This part is the output of a hollow robot-joint reducer: it carries the customer's arm and takes 490 Nm from three cranks. We need 200 a year. Heights are from the plane between the two orbiting discs, towards the arm.

- Main bearing 140 x 166 x 13, from 12.2 to 25.2.
- Shaft seal for a 145 mm track, from 26 to 39.
- Three taper bearings, 35 mm outside and 11.75 wide, on a 49.5 mm radius at 0, 120 and 240°, starting at 12.2.
- A rear plate at -12.2, to be joined rigidly through the discs. It has six M8 x 25 screws (9.5 grip) and three 8 mm dowels on a 48 mm radius at 60, 180 and 300°, the screws 13 mm to each side of the dowels.
- Disc windows there, round-ended, 33.6 x 55.6, the long way tangential; the discs orbit by 1.5.
- A fixed 38 mm cable tube with a 38 x 62 x 7 seal, from 30.2 to 37.2.
- The arm's face at 44.2: nine M8 on a 114 circle, evenly from 0°, three 8 mm dowels on 101 at 60, 180 and 300°.

The flange has to reach the rear plate through moving discs, so I make three posts in one piece with it. A window of 33.6 x 55.6, less 1.5 of orbit and 0.3 of room all round, leaves posts of 30 x 52. That is enough for two M8 threads 17.5 deep and a dowel in each.

42CrMo4 suits threads, seal track and bearing seats alike. The round parts are turned, the posts milled and the crank seats bored; the main bearing seat and the 145 mm seal track are ground.

The crank seats are blind, with a 30.5 mm shoulder bore behind the cups. Outside them only 3 mm of metal remains under the main bearing, so the seats must not grow. The seat is 140.02 for a firm fit, and the bearing stops on the 145 mm diameter.

An 85 mm recess, 7 deep, gives access to the tube seal; six M4 threads lie in its floor. At 490 Nm each of the nine arm bolts sees 490/0.057/9 = 955 N.

The model, in build123d:

```python
"""Large output flange."""

import cmath
import math
from collections import namedtuple
from functools import cache
from types import SimpleNamespace as Sizes
from build123d import *

EDGE = 0.3  # lead-in on turned edges, bored seats, reamed holes and the ends of teeth
GAP = 0.2  # running room between faces
SNUG = 0.02  # the main bearings' seats, m5 and N6; the larger seats in aluminium, N7; the key's seat, P9
FIRM = 0.01  # dowels, m6; smaller bearings' seats, k5 and M6
CUP_FIT = 0.03  # taper cups, round which the load turns, P7
GROOVE_WIDE = 2
REAM_ROOM = 0.8  # under a blind reamed hole
PITCH = {3: 0.5, 4: 0.7, 5: 0.8, 6: 1, 8: 1.25}  # ISO metric coarse
Ring = namedtuple("Ring", "bore outer wide")  # bearings, seals and needle cages
BEARING = {"688": Ring(8, 16, 5), "698": Ring(8, 19, 6), "6800": Ring(10, 19, 5), "6901": Ring(12, 24, 6),
           "6803": Ring(17, 26, 5), "6903": Ring(17, 30, 7), "6804": Ring(20, 32, 7), "6004": Ring(20, 42, 12), "6806": Ring(30, 42, 7),
           "6708": Ring(40, 50, 6), "6709": Ring(45, 55, 6), "30202": Ring(15, 35, 11.75), "HK0808": Ring(8, 12, 8), "HK1210": Ring(12, 16, 10),
           "HK1214-RS": Ring(12, 18, 14)}
Needles = namedtuple("Needles", "d count wall seal")
NEEDLES = {"HK0808": Needles(1.5, 15, 0.5, 0), "HK1210": Needles(1.5, 21, 0.5, 0), "HK1214-RS": Needles(2, 17, 1, 2)}
Drive = namedtuple("Drive", "flats long tip tight")
THRUST = 0.5  # hardened washers, which hold crank, cages and discs endwise where the crank runs in needle cups
CRANK_FLOAT, CUP_SUNK = 0.1, 0.1  # between the washers; the cups lie under the plates' faces, clear of them
THIRDS = (0, 120, 240)  # cranks
POSTS = (60, 180, 300)


def core(**sizes):
    c = Sizes(**sizes)
    c.half = c.disc + GAP  # from the middle to the main bearings
    c.back = c.half + c.main.wide
    c.crank_r = c.module * (c.sun + c.planet) / 2
    c.journal, c.cups = BEARING[c.crank_bearing], c.crank_bearing in NEEDLES
    c.face = c.half + THRUST * c.cups  # the inner faces of the carrier's two plates
    c.seat_deep = c.journal.wide + CUP_SUNK * c.cups
    c.cheek = c.half - CRANK_FLOAT / 2 * c.cups  # the eccentrics' outer faces
    c.ring_bore = 2 * c.pin_r + 0.3
    c.abut = c.main.bore + (c.main.outer - c.main.bore) * 0.3  # shoulder for the main bearing's inner ring
    c.rear = -c.back - c.lip  # the hold plate's rear face
    return c


LARGE = core(name="Large", pins=40, pin_r=77, pin=6, throw=1.5, disc=12, eye=46, main=Ring(140, 166, 13), lip=5, crank_bearing="30202", cage=Ring(20, 26, 12),
             module=1.5, sun=36, planet=30, drive=Drive(12.5, 9, 10, SNUG), gear_z=-31, post_r=48, post=30, post_long=22,
             screw=(8, 25), screws_at=(-13, 13), dowel=(8, 24), dowel_at=0)
SERVO_80 = Sizes(side=80, corner=6, pilot=70, circle=90, thread=6, shaft=19, shaft_long=40, bearing="6806", seal=Ring(32, 42, 7), neck=16,
                 clamp=Ring(22, 42, 15), clamp_screw=(6, 16), slit=3, short=4, collar=3.8, drive=LARGE.drive, gear_z=12.5, floor=10, web=10.5, o_ring=47,
                 screw=(4, 16), grip=10.5, screw_r=29.5, screws_at=(60, 105, 150, 210, 255, 300))  # 80 mm servo frame: pilot 70 x 3, circle 90, shaft 19 x 35 or 40
A = Sizes(core=LARGE, face=44.2, head=145, rim=39.2, body=181, outer=208, flange=(-0.8, -16.8), spigot=175, spigot_z=-28, seal=Ring(145, 170, 13), cord=2,
          bolt=6, bolt_r=97.5, bolts_at=tuple(11.25 * k for k in range(32) if k % 4), screw=(5, 12), screw_r=97.5, screws_at=tuple(range(0, 360, 45)), grip=4.5,
          red=-26.8, step=184, step_z=-33, tail=176, cavity=156, rear=-68, port_r=60, ports_at=(90, 270), under_mount=(11.25, 22.5, 337.5, 348.75),
          recess=85, recess_deep=7, tube_seal=Ring(38, 62, 7), eye=44, taps=(8, 57, 12), dowels=(8, 50.5, 8), small_taps=(4, 37, 7),
          tube_bore=33, tube_collar=44, sleeve_bore=39.5, sleeve_seat=48, sleeve_end=-48.5, wheel=63, pinion=18, wheel_hub=64, wheel_front=-41.5,
          wheel_shrink=0.08, tube_press=0.06, wave=Ring(40.2, 43, 1), wave_free=2.2)
A.offset = LARGE.module * (A.wheel + A.pinion) / 2
A.wheel_z = A.rear + SERVO_80.gear_z
UP, DOWN = (0, 0, 1), (0, 0, -1)
Holes = namedtuple("Holes", "kind d deep at way through sharp", defaults=(UP, False, False))


def polar(r, angles, z=0, x=0):
    return [(x + r * math.cos(math.radians(a)), r * math.sin(math.radians(a)), z) for a in angles]


def shoulder(ring):
    """The bore of a shoulder that touches a bearing's outer ring only."""
    return round(2 * (ring.outer - (ring.outer - ring.bore) * 0.23) + 0.49) / 2


def seat_for(ring):
    return ring.outer - FIRM


def broken(profile):
    """A turned outline (diameter, z), listed counter-clockwise, with its outer corners chamfered; a third number is a chamfer of its own."""
    points, out = [complex(p[0] / 2, p[1]) for p in profile], []
    for k, p in enumerate(points):
        a, b = points[k - 1] - p, points[(k + 1) % len(points)] - p
        size = min(profile[k][2] if len(profile[k]) > 2 else EDGE, 0.45 * abs(a), 0.45 * abs(b))
        corner = size and p.real > 0 and (a.conjugate() * b).imag < -0.9 * abs(a) * abs(b)
        out += [p + size * a / abs(a), p + size * b / abs(b)] if corner else [p]
    return [(2 * p.real, p.imag) for p in out]


def section(profile):
    """The half section of a turned piece, to revolve about z."""
    with BuildSketch(Plane.XZ) as half:
        Polygon(*[(d / 2, z) for d, z in broken(profile)], align=None)
    return half.sketch


def tap_drill_deep(h):
    return h.deep + 2 * PITCH[h.d]


def groove_outline(h):
    with BuildSketch(Plane(origin=h.at[0], z_dir=h.way)) as ring:
        Circle(h.d / 2 + GROOVE_WIDE)
        Circle(h.d / 2, mode=Mode.SUBTRACT)
    return ring.sketch


def has_lead_in(h):
    return h.kind in ("seat", "ream") and not h.sharp


def cut_holes(*groups):
    """Cuts the holes into the part that is being built. Blind holes are drilled on, flat, past the tap or reamer."""
    for h in groups:
        if h.kind == "groove":
            extrude(groove_outline(h), h.deep, dir=-Vector(h.way), mode=Mode.SUBTRACT)
            continue
        with Locations(*[Plane(origin=at, z_dir=h.way) for at in h.at]):
            Cylinder(h.d / 2, h.deep, align=(Align.CENTER, Align.CENTER, Align.MAX), mode=Mode.SUBTRACT)
            if has_lead_in(h):
                Cone(h.d / 2 - EDGE, h.d / 2 + EDGE, 2 * EDGE, align=(Align.CENTER, Align.CENTER, Align.MAX), mode=Mode.SUBTRACT)
            if h.kind == "tap" and not h.through:
                Cylinder((h.d - PITCH[h.d]) / 2, tap_drill_deep(h), align=(Align.CENTER, Align.CENTER, Align.MAX), mode=Mode.SUBTRACT)
            if h.kind == "ream" and not h.through:
                Cylinder(h.d / 2 - 0.1, h.deep + REAM_ROOM, align=(Align.CENTER, Align.CENTER, Align.MAX), mode=Mode.SUBTRACT)


def tapped_for(screw, grip, at, way):
    d, long = screw
    return Holes("tap", d, math.ceil(2 * (long - grip + 1.5 * PITCH[d])) / 2, at, way)


def xy(p):
    return p.real, p.imag


def turn(degrees):
    return cmath.rect(1, math.radians(degrees))


def posts(c, z, room=0):
    with BuildSketch(Plane.XY.offset(z)) as three:
        with PolarLocations(c.post_r, len(POSTS), POSTS[0]):
            SlotCenterToCenter(c.post_long, c.post + 2 * room, rotation=90)
    return three.sketch


def on_posts(c, offsets, z):
    return [(*xy(complex(c.post_r, v) * turn(a)), z) for a in POSTS for v in offsets]


def crank_seats(c, z, way, through=None, shim=0):
    """The crank bearings' seats, each with a shoulder: blind, or through this thickness."""
    ring, at = c.journal, polar(c.crank_r, THIRDS, z)
    relief, deeper, seat = (ring.bore + 1.5, 0.3, seat_for(ring)) if c.cups else (shoulder(ring), 1, ring.outer - CUP_FIT)
    return [Holes("flat", relief, through or c.seat_deep + deeper, at, way, bool(through)), Holes("seat", seat, c.seat_deep + shim, at, way)]


def hold_grip(c):
    return -c.rear - c.face - c.screw[0] - 0.5


def carrier_outside(u, top):
    """A carrier from the disc side up to its face: the main bearing's seat, its shoulder and the seal's track."""
    c = u.core
    step = [(c.abut, c.back), (c.abut, c.back + 0.5), (u.head, c.back + 0.5)] if c.abut < u.head else [(u.head, c.back)]
    return [(c.main.bore + SNUG, c.face, 0.5), (c.main.bore + SNUG, c.back), *step, (u.head, top, 0.5)]


def carrier_holes(c, through=None):
    return [*crank_seats(c, c.face, DOWN, through), tapped_for(c.screw, hold_grip(c), on_posts(c, c.screws_at, -c.face), DOWN),
            Holes("ream", c.dowel[0] - FIRM, c.dowel[1] / 2, on_posts(c, [c.dowel_at], -c.face), DOWN)]


def carrier(c, profile, holes):
    with BuildPart() as part:
        revolve(section(profile), Axis.Z)
        extrude(posts(c, -c.face), 2 * c.face)
        cut_holes(*holes)
    return part.part


A_RECESS_Z = A.face - A.recess_deep
A_SEAL_Z = A_RECESS_Z - A.tube_seal.wide
A_CARRIER = [(A.eye, LARGE.face, 0), *carrier_outside(A, A.face), (A.recess, A.face, 0.8), (A.recess, A_RECESS_Z), (A.tube_seal.outer, A_RECESS_Z),
             (A.tube_seal.outer, A_SEAL_Z), (A.eye, A_SEAL_Z)]
A_CARRIER_HOLES = [*carrier_holes(LARGE), Holes("tap", A.taps[0], A.taps[2], polar(A.taps[1], range(0, 360, 40), A.face)),
                   Holes("ream", A.dowels[0], A.dowels[2], polar(A.dowels[1], POSTS, A.face)),
                   Holes("tap", A.small_taps[0], A.small_taps[2], polar(A.small_taps[1], range(30, 360, 60), A_RECESS_Z))]


@cache
def make_large_output_flange():
    return carrier(LARGE, A_CARRIER, A_CARRIER_HOLES)


result = make_large_output_flange()
```
